A force sensor in a robot's base needs its room of gauges and electronics closed against dust and grease. The sensor's fixed rim is 600 mm across and 40 high, and stands on a plate; heights count from that plate. A loaded plate, 640 across, hangs above with its underside at 80 and moves slightly against the rim. The seal closes the gap all round but must carry almost none of the load, since the sensor has to resolve 150 N. From height 5 upward a guard surrounds it at a radius of 320. The hall is dry, at 5 to 40 °C, and the room breathes through a separate vent. Make 400 a year.

The seal must close a 40 mm gap and still be too soft to matter. NBR resists grease, and compression moulding suits one large ring at 400 a year.

The band is 3 mm thick with a bore of 598.6, so it stretches 1.4 mm over the rim and can be bonded there. It starts 0.7 below the rim's foot, so it presses on the lower plate.

Above the rim the band stands free up to height 66. There it turns outward at 45° into a lip that tapers from 3 to 2 mm, measured level. The lip is drawn 0.7 mm into the upper plate, so it stays in touch, and it folds at the free knee instead of pushing back. Its edge reaches a radius of 316, 4 mm short of the guard.

The bore only widens upward, so the core draws straight out past the lip.

The model, in OpenSCAD:

```openscad
// Sensor seal. Its z counts from the robot's foot: the plate on which the rim stands lies at z = 340.

$fn = 360;

sensor_z = 340;
sensor_d = 600;

top_plate_z = 420;

// stretched and bonded on the sensor's rim; its lip under the top plate folds at a free knee, and carries a ten-thousandth of the load
seal_wall = 3;
seal_lip = 2;
seal_knee = 406;
seal_reach = 314;
seal_press = 0.7;

module sensor_seal() {
    r = sensor_d / 2 - seal_press;
    foot = sensor_z - seal_press;
    top = top_plate_z + seal_press;

    // The inside and the outside of its section, from the foot up.
    inside = [[r, foot], [r, seal_knee], [seal_reach, top]];
    outside = [[r + seal_wall, foot], [r + seal_wall, seal_knee], [seal_reach + seal_lip, top]];

    rotate_extrude()
        polygon(concat(inside, [for (i = [len(outside) - 1 : -1 : 0]) outside[i]]));
}

sensor_seal();
```
